Each side of a robot's wrist fork carries a belt and a data socket and needs a cover. The sides match when turned over about the forearm's axis, so one part should do for both: 1000 a year.

Use x forward from the elbow axis, y up on the right side, and height from the fork's side face. The face runs from x 438 to a round end of R46 about the wrist axis at x 650. Its edges lie at y ±54.5 as far as x 515, and draw in to ±47.5 by x 568, with radii of 40. M3 threads are at (560, ±40), (650, ±41) and (691, 0).

Pulleys and shafts reach height 10. The socket faces forward, fills x 526 to 541 and y −14 to −37, and stands 16.5 high; a plug must reach it from the front. Screws that hold the fork on have heads at x 438, y ±40, height 6, and must stay reachable. Cables need more height toward the rear, where 30 is allowed.

The wrist should be slim and the rear roomy, so the cover is 12.5 mm high at the nose and ramps up to 20 mm between x 592 and 529. With a 2 mm wall the nose leaves 0.5 mm over the pulleys. That is tight, and the reason for the thin wall. It is moulded in ABS.

The socket looks out of the step of a pocket that runs out toward the front, which gives the plug its way in. Its window and the two notches for the fork's screws are formed where the mould halves meet on faces leaning 3°, so no slides are needed. The notches clear the screws' heads but do not keep them reachable: the heads' sockets look forward, and the cover begins again 2 mm ahead of them, so no key gets in while it is on. Notches long enough for a key, to about x 470, would open the cover beside a belt's pulley. On the right side they would not even serve the upper screw: a screw of the motor's plate stands under 8 mm ahead of its head, in a straight key's way. A ball-ended key could slant past, but is not made for an M5 screw's full torque.

So this need is missed, and no shape of the cover alone cures it. The lead engineer must choose. Either the cover comes off first, and for the upper right screw the plate's screw too, and the service instructions say so; or the fork gets another fixing, which can be turned from outside. The cover is drawn for the first.

The five screws lie near the edge, in wells open to the side, with their heads on seats 2.5 mm above the fork. Inside corners along the walls have R1. At pocket and bosses they have only R0.5, as more plastic there would sink the visible face.

CAD program (FreeCAD, mm):

```python
"""Fork cover. Serves on both sides, turned over about the forearm's axis, so that its pocket is high on the left and low on the right.

z = 0 is the fork's side face. The half widths, the pocket's floor and the socket's top are given from the forearm's middle, 38 further in.
"""

import math
import FreeCAD as App
import Part
from FreeCAD import Vector


class Side:
    """A side of a piece: its outward normal n, and the directions a and b in which places on it are given."""
    def __init__(self, n, a, b):
        self.n, self.a, self.b = Vector(*n), Vector(*a), Vector(*b)

    def point(self, level, at=(0, 0)):
        return self.n * level + self.a * at[0] + self.b * at[1]


def polar(r, angle, at=(0, 0)):
    return at[0] + r * math.cos(math.radians(angle)), at[1] + r * math.sin(math.radians(angle))


def grown(outline, by):
    return [(a, b, r + by) for a, b, r in outline]


def oblong(a0, a1, b0, b1, r):
    return [(a1 - r, b0 + r, r), (a1 - r, b1 - r, r), (a0 + r, b1 - r, r), (a0 + r, b0 + r, r)]


def slot(at, travel, width):
    return [(at[0] - travel / 2, at[1], width / 2), (at[0] + travel / 2, at[1], width / 2)]


def corners(*points):
    """The outline of an anticlockwise polygon whose corners (a, b, r) are rounded."""
    outline = []
    for before, (a, b, r), after in zip(points[-1:] + points[:-1], points, points[1:] + points[:1]):
        u = Vector(before[0] - a, before[1] - b, 0).normalize()
        v = Vector(after[0] - a, after[1] - b, 0).normalize()
        centre = Vector(a, b, 0) + (u + v) * (r / abs(u.cross(v).z) if r else 0.0)
        outline.append((centre.x, centre.y, math.copysign(r, v.cross(u).z)))
    return outline


def arcs(outline):
    """Each circle's share of an outline: its start, middle and end, and its radius."""
    def normal(p, q):
        return math.degrees(math.atan2(q[1] - p[1], q[0] - p[0]) - math.acos((p[2] - q[2]) / math.dist(p[:2], q[:2])))

    shares = []
    for before, circle, after in zip(outline[-1:] + outline[:-1], outline, outline[1:] + outline[:1]):
        start, end, r = normal(before, circle), normal(circle, after), circle[2]
        sweep = (end - start) % 360 if r > 0 else -((start - end) % 360)
        shares.append((*(polar(r, start + sweep * k / 2, circle) for k in range(3)), r))
    return shares


FOREARM = 650
J5_AT = (FOREARM, 0)
TOP = Side((0, 0, 1), (1, 0, 0), (0, 1, 0))
LEFT = Side((0, 1, 0), (1, 0, 0), (0, 0, 1))
FRONT = Side((1, 0, 0), (0, 1, 0), (0, 0, 1))
DRAFT = 1.2
LEAN = math.tan(math.radians(DRAFT))
SHUT_OFF = math.tan(math.radians(3))  # the lean of a window's edge, where the halves of a mould shut on each other
CLEAR = {2.5: 2.9, 3: 3.4, 4: 4.5, 5: 5.5, 6: 6.6, 8: 9, 10: 11, 12: 14}
HEAD = {2.5: 4.5, 3: 5.5, 4: 7, 5: 8.5, 6: 10, 8: 13, 10: 16, 12: 18}  # ISO 4762
SCALLOP_PLAY = 1
FORK_COVER_SEAT = 2.5
FORK_BACK = 430
FORK_FLANGE = 438
TINE_OUT = 38
TINE_R = 46
FORK_TOP, FORK_ROOF = 56, 47
FORK_PROFILE = [(FORK_BACK + 2, 52.5, 2), (FORK_BACK + 2, -52.5, 2), (515, -14.5, 40), (568, -87.5, -40), (*J5_AT, TINE_R), (568, 87.5, -40), (515, 14.5, 40)]
FORK_COVER_REAR, FORK_COVER_NOSE, FORK_COVER_WALL = 58, 50.5, 2  # half widths over the covers
FORK_COVER_RAMP, FORK_COVER_EDGE, FORK_COVER_BLEND = (529, 592), 3, 6
FORK_COVER_TIP = (FOREARM + TINE_R, 0, FORK_COVER_NOSE - TINE_OUT)
FORK_COVER_CORNER, FORK_COVER_ROOT = FORK_COVER_WALL / 2, FORK_COVER_WALL / 4  # inside radii; at pocket and bosses more would sink the face that shows
FORK_COVER_SCREWS = [(560, 40), (560, -40), *(polar(41, turn, J5_AT) for turn in (-90, 0, 90))]
FORK_COVER_SCALLOPS = (90, -90, -90, 0, 90)
SOCKET_POCKET = (529, 612, 11, 41)  # rear wall, run-out, edge, floor
SIDE_SOCKET = (526, 541, 14, 37, 54.5)  # rear, front, lower and upper edge, top


def wire(side, level, outline):
    """An outline, laid on a side at a level."""
    shares, edges = arcs(outline), []
    for (start, middle, end, r), following in zip(shares, shares[1:] + shares[:1]):
        if r:
            edges.append(Part.Arc(*(side.point(level, p) for p in (start, middle, end))).toShape())
        edges.append(Part.LineSegment(side.point(level, end), side.point(level, following[0])).toShape())
    return Part.Wire(edges)


def prism(side, outline, low, high):
    return Part.Face(wire(side, low, outline)).extrude(side.n * (high - low))


def eased(body, r, *places):
    """A body that is rounded along the runs of edges nearest to these places."""
    solid = body.Solids[0]
    edges = []
    for at in places:
        vertex = Part.Vertex(Vector(*at))
        edges.append(min(solid.Edges, key=lambda edge: edge.distToShape(vertex)[0]))
    return solid.makeFillet(r, edges)


def seam(body, *parts):
    """The edges of a body along which the skins of these parts meet."""
    edges = []
    for edge in body.Edges:
        middle = Part.Vertex(edge.valueAt(edge.getParameterByLength(edge.Length / 2)))
        if all(part.Shells[0].distToShape(middle)[0] < 0.01 for part in parts):
            edges.append(edge)
    return edges


def tapered(side, outline, *steps):
    """A body through the outline, grown at each of the steps (level, growth)."""
    return Part.makeLoft([wire(side, level, grown(outline, growth)) for level, growth in steps], True, True)


def boss(side, outline, root, top, lean=LEAN):
    """A drafted boss that has the outline at its top."""
    return tapered(side, outline, (root, abs(top - root) * lean), (top, 0))


def scallop(d, seat, height, wall=0):
    """A well that is open to the cover's edge, toward +x; with a wall, the boss round it."""
    r, hole = HEAD[d] / 2 + SCALLOP_PLAY + wall, CLEAR[d] / 2
    outline, top = slot((r, 0), 2 * r, 2 * r), (height, (height - seat) * LEAN)
    if wall:
        return tapered(TOP, outline, (0, -seat * LEAN), top)
    return tapered(TOP, outline, (seat, 0), top).fuse(Part.makeCone(hole, hole + seat * LEAN, seat))


def shell(outside, inside, screws, d, seat, height, scallops, root):
    """A cover from its outside and its room, with a boss and a well for each screw; root is the radius with which the bosses meet the walls."""
    places = [App.Placement(Vector(*at, 0), App.Rotation(Vector(0, 0, 1), turn)).toMatrix() for at, turn in zip(screws, scallops)]
    post, well = scallop(d, seat, height, 1.5), scallop(d, seat, height)
    bosses = [post.transformed(place) for place in places]
    room = inside.cut(bosses)
    room = room.makeFillet(root, [edge for post in bosses for edge in seam(room, post, inside) if edge.CenterOfMass.z > 0.1])
    return outside.cut(room).cut([well.transformed(place) for place in places])


def fork_cover_blocks(inset=0):
    """Plan, roof, flanks and pocket of the fork cover's outside, or of its room: x as on the forearm, y up on the right cover, z outward from the seat."""
    rear, nose = FORK_COVER_REAR - TINE_OUT - inset, FORK_COVER_NOSE - TINE_OUT - inset
    back, (ramp, flat), (wall, run_out, edge, floor) = FORK_FLANGE + 1.5, FORK_COVER_RAMP, SOCKET_POCKET
    shoulder, blend, low = 38 - 0.4 * inset, FORK_COVER_BLEND - inset, floor - TINE_OUT - inset
    plan = tapered(TOP, grown([(back + 4, 50.5, 4), (back + 4, -50.5, 4), *FORK_PROFILE[2:]], -inset), (0, 0), (rear + 1, -(rear + 1) * LEAN))
    roof = prism(LEFT, corners((420, -5, 0), (710, -5, 0), (710, nose, 0), (flat, nose, 150), (ramp, rear, 10), (420, rear, 0)), -60, 60)
    flanks = prism(FRONT, corners((-shoulder - 30, rear - 30, 0), (shoulder + 30, rear - 30, 0), (shoulder, rear, blend), (-shoulder, rear, blend)), 420, 710)
    pocket = tapered(TOP, grown(corners((wall, -70, 1), (run_out + 10, -70, 1), (run_out + 10, -edge, 25), (wall, -edge, 1)), inset), (0, 0), (25, 25 * LEAN))
    above = prism(LEFT, corners((500, low, 0), (570, low, 60), (run_out + 14, nose + 3, 0), (run_out + 14, 30, 0), (500, 30, 0)), -80, 80)
    return plan, roof, flanks, pocket.common(above)


def fork_cover_body():
    (plan, roof, flanks, pocket), (wall, _, edge, _) = fork_cover_blocks(), SOCKET_POCKET
    body = eased(plan.common(roof), FORK_COVER_EDGE, FORK_COVER_TIP).common(flanks)
    return body.cut(eased(pocket, FORK_COVER_ROOT, (wall + 20, -edge, 0)))


def fork_cover_room():
    """Its corners are rounded along the flanks, under the roof, and round the pocket."""
    (plan, roof, flanks, pocket), (wall, _, edge, _) = fork_cover_blocks(FORK_COVER_WALL), SOCKET_POCKET
    walls = eased(plan.common(flanks), FORK_COVER_CORNER, *[(wall - 50, way * FORK_TOP, 5) for way in (1, -1)])
    room = eased(walls.cut(pocket), FORK_COVER_ROOT, (wall + 20, -FORK_ROOF, 2))
    room = room.common(eased(walls.common(roof), FORK_COVER_CORNER, FORK_COVER_TIP))
    return eased(room, FORK_COVER_ROOT, (wall + 20, -edge, FORK_COVER_REAR - TINE_OUT))


def fork_cover_windows():
    """The socket's window, and the notches for the fork's bolts."""
    rear, front, low, high, top = SIDE_SOCKET
    window = boss(TOP, oblong(rear, front + 0.5, -high - 0.5, -low + 0.5, 0.5), 0, top - TINE_OUT + 0.6, SHUT_OFF)
    return [window, *[boss(TOP, oblong(FORK_BACK, FORK_FLANGE + 7, y - 16, y + 16, 4), 0, 22, SHUT_OFF) for y in (-50.5, 50.5)]]


cover = shell(fork_cover_body(), fork_cover_room(), FORK_COVER_SCREWS, 3, FORK_COVER_SEAT, 22, FORK_COVER_SCALLOPS, FORK_COVER_ROOT)
cover = cover.cut(fork_cover_windows())

result = cover.removeSplitter()
Part.show(result)
```
